A drone's camera tilts 90° in a two-part holder, and this is the left part, which also takes the drive. Its datum is the tilt axis, with zero at the joint with the right part. The camera is a block 8.5 mm square that reaches from 3.5 mm behind the axis to 1 mm ahead of it, with a 7 mm barrel and an 8 mm lens that ends 7.8 mm ahead; a flat ribbon leaves at the upper rear. The body offers a 4.1 mm bearing beyond a wall 7.8 mm from the joint, and next to it a gear 2.5 mm wide, which starts 9.5 mm out and drives with up to 20 mN m. A foam pad, 2.5 mm thick, is fixed to a face 9 mm behind the axis, and should be pressed to about 1.8 mm at every angle. The right part has two 1.3 mm pins, 2 mm long, 3.3 mm ahead of the axis and 5.35 mm above and below it. Make 100,000 a year.

The holder is a cup moulded in ABS along the tilt axis, so the peg and drive shaft come out of the mould true to each other. Walls are 1.1 mm.

Its back is round, 7.2 mm from the axis. That leaves 1.8 mm for the foam, and the squeeze stays nearly even as the camera tilts. The cup is 7.5 mm deep, 0.3 mm clear of the body's wall.

A 4 mm peg runs in the bearing with 0.1 mm of play and ends at 9.5 mm. Beyond it a 3 mm shaft with a flat, 0.9 mm from the axis, carries the gear, so the torque does not rely on friction alone.

Ribs inside hold the camera block behind, in front and at the side. The rim has a notch for the lens and another for the ribbon. Two holes take the right part's pins and line up the halves for gluing.

CAD program (CadQuery, mm):

```python
"""Cradle left."""

import math
import cadquery as cq

RIB = 1.0
DRAFT, PIN_DRAFT = 1.0, 0.7
CRADLE_RADIUS, CRADLE_FRONT, CRADLE_HALF, CRADLE_CORNER, CRADLE_WALL, CRADLE_PIN_D, CRADLE_PINS = 7.2, 7, 7.5, 3, 1.1, 1.3, [(3.3, 5.35), (3.3, -5.35)]
PEG_D = 4
PEG_TO = 9.5
DRIVE_D = 3
DRIVE_FLAT = 0.9
HOLDER_SIZE, HOLDER_BACK, BARREL_D, LENS_D, LENS_FROM, LENS_TO = (4.5, 8.5, 8.5), -3.5, 7, 8, 5, 7.8  # M7 lens
TILT_WIDTH = 2.5


def slope(degrees):
    return math.tan(math.radians(degrees))


def peg(at, d, length, draft=PIN_DRAFT):
    """A round boss or core pin of diameter d at z = 0, which narrows upward; a negative draft widens it."""
    return cq.Workplane(obj=cq.Solid.makeCone(d / 2, d / 2 - slope(draft) * length, length, cq.Vector(at[0], at[1], 0)))


def rib(x0, x1, y0, y1, top, foot=0):
    """A rib that has this outline at its free edge, and thickens toward its foot."""
    growth = 2 * slope(PIN_DRAFT) * abs(foot - top)
    return (
        cq.Workplane("XY", origin=((x0 + x1) / 2, (y0 + y1) / 2, top))
        .rect(x1 - x0, y1 - y0)
        .workplane(offset=foot - top)
        .rect(x1 - x0 + growth, y1 - y0 + growth)
        .loft(ruled=True)
    )


def cradle_outline(z, inset):
    r, front, corner = CRADLE_RADIUS - inset, CRADLE_FRONT - inset, CRADLE_CORNER - inset
    return (
        cq.Workplane("XY", origin=(0, 0, z))
        .moveTo(0, -r)
        .lineTo(front - corner, -r)
        .tangentArcPoint((corner, corner))
        .lineTo(front, r - corner)
        .tangentArcPoint((-corner, corner))
        .lineTo(0, r)
        .threePointArc((-r, 0), (0, -r))
        .close()
        .val()
    )


def cradle_body(inset=0):
    outlines = [cradle_outline(z, inset + slope(DRAFT) * z) for z in (0, CRADLE_HALF - inset)]
    return cq.Workplane(obj=cq.Solid.makeLoft(outlines, True))


def cradle_notches():
    """Openings in the rim for the lens and the ribbon."""
    lens = (
        cq.Workplane("YZ", origin=(LENS_FROM - 0.05, 0, 0))
        .circle((LENS_D + 0.1) / 2)
        .extrude(LENS_TO + 3 - (LENS_FROM - 0.05))
    )
    ribbon = rib(CRADLE_RADIUS - 2, CRADLE_RADIUS + 3, -0.6, 0.6, 3.4, -1).rotate((0, 0, 0), (0, 0, 1), -135)
    return [lens, ribbon]


def cradle_half():
    """A cup about the tilt axis z; the lens looks along x, and -y is up."""
    length, width, _ = HOLDER_SIZE
    cup = cradle_body().faces(">Z").edges().chamfer(0.5).cut(cradle_body(CRADLE_WALL))
    cup = cup.union(rib(HOLDER_BACK - 1.2, HOLDER_BACK - 0.1, -2.2, 2.2, 1, CRADLE_HALF - 0.5))
    cup = cup.union(rib(HOLDER_BACK + length + 0.1, HOLDER_BACK + length + 1.2, -2.4, 2.4, BARREL_D / 2 + 0.1, CRADLE_HALF - 0.5))
    for y in (-1.6, 1.6):
        cup = cup.union(rib(HOLDER_BACK - 0.5, HOLDER_BACK + length + 0.5, y - 0.6, y + 0.6, width / 2 + 0.02, CRADLE_HALF - 0.5))
    for at in CRADLE_PINS:
        cup = cup.union(peg(at, CRADLE_PIN_D + 2 * RIB, CRADLE_HALF - 0.9, -PIN_DRAFT).intersect(cradle_body(RIB / 2)))
    for notch in cradle_notches():
        cup = cup.cut(notch)
    return cup.union(cq.Workplane("XY", origin=(0, 0, CRADLE_HALF)).circle(PEG_D / 2).extrude(PEG_TO - CRADLE_HALF))


def drive_shaft():
    """The round shaft with a flat that carries a tilt gear."""
    half_flat = math.sqrt((DRIVE_D / 2) ** 2 - DRIVE_FLAT**2)
    return (
        cq.Workplane("XY", origin=(0, 0, PEG_TO))
        .moveTo(DRIVE_FLAT, half_flat)
        .threePointArc((-DRIVE_D / 2, 0), (DRIVE_FLAT, -half_flat))
        .close()
        .extrude(TILT_WIDTH)
    )


half = cradle_half().union(drive_shaft()).faces(">Z").edges().chamfer(0.3)
for at in CRADLE_PINS:
    half = half.cut(peg(at, CRADLE_PIN_D + 0.12, 4))

result = half
```
